The sealed cutter motor of a robotic mower stands in a cup, and its lid must hold the upper shaft bearing and keep out water and grass juice. Measured from the cup's rim, 72 mm across outside and 60.05 inside, with four M3 threads on a 66 mm circle: the 26 × 8 bearing lies from 5 mm below to 3 mm above and must be free to slide, with a wave washer over it that takes 0.8 mm and presses with 30 N. The motor's windings and their sensor board end 9 mm below the rim, an M12 cable gland enters 21 mm off centre, and 12 mm above the rim are free under the gland's head. A lost blade loads the bearing with about 35 N at 2,800 rpm. Build rate: 2,000 a year.

The bearing must run true to the cup, so the spigot that centres the lid and the bearing's seat are turned in one set-up. Aluminium 6061 cuts cleanly and carries heat away.

The spigot is 60 mm across and 5 mm deep, which stops short of the windings. The flange above is 7 mm thick. That houses the rest of the bearing and the washer and still leaves a closed roof, so the shaft needs no seal at this end.

The seat is bored to 26.02 mm. The bearing can slide in it, and the washer takes up play as the shaft warms.

An O-ring of 57 × 1.5 lies in a groove round the spigot, 57.7 mm at its root. Against the cup's bore it is squeezed by about a fifth, whatever the screws do. The four 3.4 mm screw holes lie outside the ring, so water along a screw does not get in. The gland's thread is cut in the same jig as those holes.

The model, in build123d:

```python
"""Motor lid. The cup's rim, from which the brief measures, lies at z = 62."""

import math
from build123d import *

DRAFT = 1.5
B6000 = (10, 26, 8, 15.1)
CUP_D = 72
CUP_TOP = 62
LID_PCD = 66
LID_TOP = 69
LID_CABLE = (21, 0)
LID_GROOVE = (57.7, 58.8, 60.8)
PRELOAD_GAP = 0.8
STATOR_D = 60
SPINDLE_BEARINGS = (22, 57)


def lean(height, angle=DRAFT):
    return height * math.tan(math.radians(angle))


def outline(corners, plane=Plane.XY, inset=0):
    """A closed wire through anticlockwise or clockwise corners (u, v, radius), moved inward by inset."""
    points = [Vector(c[0], c[1]) for c in corners]
    turn = math.copysign(1, sum(a.cross(b).Z for a, b in zip(points, points[1:] + points[:1])))
    marks = []
    for k, corner in enumerate(corners):
        a, b = (points[k] - points[k - 1]).normalized(), (points[(k + 1) % len(points)] - points[k]).normalized()
        bend = math.atan2(a.cross(b).Z, a.dot(b))
        halfway = Vector(-(a + b).Y, (a + b).X).normalized()
        tip = points[k] + halfway * (turn * inset / math.cos(bend / 2))
        radius = max(corner[2] - inset * turn * math.copysign(1, bend), 0.6) if len(corner) > 2 and corner[2] else 0
        run = radius * abs(math.tan(bend / 2))
        marks.append((tip - a * run, tip + halfway * math.copysign(radius / math.cos(bend / 2) - radius, bend), tip + b * run))
    edges = []
    for (start, middle, end), (onward, *_) in zip(marks, marks[1:] + marks[:1]):
        if (end - start).length > 1e-6:
            edges.append(Edge.make_three_point_arc(start, middle, end))
        if (onward - end).length > 1e-6:
            edges.append(Edge.make_line(end, onward))
    return plane * Wire(edges)


def oblong(u0, u1, v0, v1, radius=0):
    return [(u0, v0, radius), (u1, v0, radius), (u1, v1, radius), (u0, v1, radius)]


def turned(profile, at=(0, 0), plane=Plane.XY):
    """A solid of revolution from (radius, height) corners, with an edge radius where a third number is given."""
    return plane * Pos(*at) * Solid.revolve(Face(outline(profile, Plane.XZ)), 360, Axis.Z)


def post(d, start, end, at=(0, 0), plane=Plane.XY, angle=1):
    """A boss or a cored hole: d across at start, narrowing toward end."""
    return turned([(0, start), (d / 2, start), (d / 2 - lean(abs(end - start), angle), end), (0, end)], at, plane)


def rod(d, start, end, at=(0, 0), plane=Plane.XY):
    return post(d, start, end, at, plane, 0)


def circle_of(pcd, count=4, start=45):
    return [(pcd / 2 * math.cos(math.radians(start + 360 * k / count)), pcd / 2 * math.sin(math.radians(start + 360 * k / count))) for k in range(count)]


LID_HOLES = circle_of(LID_PCD)
LID_FOOT = SPINDLE_BEARINGS[1]
LID_SEAT = LID_FOOT + B6000[2] + PRELOAD_GAP
LID_PROFILE = [(STATOR_D / 2 - 0.5, LID_FOOT), (STATOR_D / 2, LID_FOOT + 0.5), (STATOR_D / 2, CUP_TOP), (CUP_D / 2, CUP_TOP), (CUP_D / 2, LID_TOP - 0.5), (CUP_D / 2 - 0.5, LID_TOP)]
LID_BORE = [(B6000[1] / 2 + 0.5, LID_FOOT), (B6000[1] / 2 + 0.01, LID_FOOT + 0.5), (B6000[1] / 2 + 0.01, LID_SEAT), (10, LID_SEAT), (10, LID_SEAT + 0.7)]

with BuildPart() as lid:
    add(turned([*LID_PROFILE, (0, LID_TOP), (0, LID_BORE[-1][1]), *LID_BORE[::-1]]))
    add(turned(oblong(LID_GROOVE[0] / 2, STATOR_D / 2, *LID_GROOVE[1:])), mode=Mode.SUBTRACT)
    add([rod(12, LID_FOOT, LID_TOP, LID_CABLE), *(rod(3.4, CUP_TOP, LID_TOP, at) for at in LID_HOLES)], mode=Mode.SUBTRACT)

result = lid.part
```
